Needed: 2,000 a year of an upright that closes one end of a small frame in which a magnetic rotor floats. It holds three ring magnets and takes the rotor's tip.

Sizes are from desk level on the centre line.

- Base: clear acrylic, top face at 7 mm, with a through slot for this part, 24.2 mm long and 0.2 mm wider than the sheet in hand: 5.2 mm for a sheet of 5 mm. The joint is cemented and sets the height.
- Three M4 screws carry the magnets, at 58 mm on the centre line and at 25 mm, 14.5 mm to either side. Each is held by a nut on both faces, 7 mm across flats, tightened to 0.25 N m at most.
- The rotor's tip, a 2 mm steel ball, runs on the inner face at 38 mm. It presses with 0.3 N at up to 1,600 rpm.
- The rotor should stay visible from the end.
- Height limit 75 mm, width limit 80 mm. Indoors, up to 50 °C.

Seeing through the plate and cementing it to an acrylic base both point to clear cast acrylic, laser cut from 5 mm sheet. Cast sheet can be several tenths off its nominal thickness, so each lot is measured and the base's slot cut to suit.

A 24 mm tenon enters the slot and stops 0.8 mm above the desk. Shoulders 5.5 mm wide on each side seat on the base and set the height. Above the flared foot, the outline follows the three screws: two lobes and a crown, with at least 3.2 mm of plate around each hole.

The holes are 4.5 mm, plain clearance for M4, since the nuts do the clamping. At 0.25 N m a screw pulls about 0.25 / (0.2 x 0.004) = 310 N; over the 23 mm² under a nut that is 14 MPa, which acrylic bears.

The plate is left whole where the ball runs. Peak pressure there is about 90 MPa, below the 110 MPa at which acrylic starts to yield under a ball. With no hard pad, a small pit will wear in time.

The model, in CadQuery:

```python
"""End plate, lying flat: heights above the desk run along Y, and the thickness along Z."""

from math import radians, tan
import cadquery as cq

SHEET = 5  # cast sheet varies: set to the lot in hand, and cut the base's slot 0.2 mm wider
BASE_T = 7
TENON_W, TENON_SHORT = 24, 0.8  # the tenons stop short of the desk even in a thin base
LOWER_X = 14.5
LOWER_Z = 25
UPPER_Z = 58
BEARING_SPOTS = [(0, UPPER_Z), (-LOWER_X, LOWER_Z), (LOWER_X, LOWER_Z)]
SCREW_HOLE = 4.5
FOOT, NECK, WAIST, THROAT = (17.5, BASE_T), (14, 18.5), (9, 39), (6.5, 54)
LOBE_REACH, LOBE_SLOPE, LOBE_R = 15, 45, 4.5
LOBE = (WAIST[0] + LOBE_REACH, WAIST[1] - LOBE_REACH * tan(radians(LOBE_SLOPE)))
CROWN, CROWN_R = (THROAT[0], 63.5), 4.5

half = [(TENON_W / 2, TENON_SHORT), (TENON_W / 2, BASE_T), FOOT, NECK, LOBE, WAIST, THROAT, CROWN]
plate = (
    cq.Workplane("XY")
    .polyline(half + [(-x, z) for x, z in reversed(half)])
    .close()
    .extrude(SHEET)
    .edges("|Z")
    .edges("<X or >X")
    .fillet(LOBE_R)
    .edges("|Z")
    .edges(">Y")
    .fillet(CROWN_R)
    .faces(">Z")
    .workplane(origin=(0, 0, 0))
    .pushPoints(BEARING_SPOTS)
    .hole(SCREW_HOLE)
)

result = plate
```
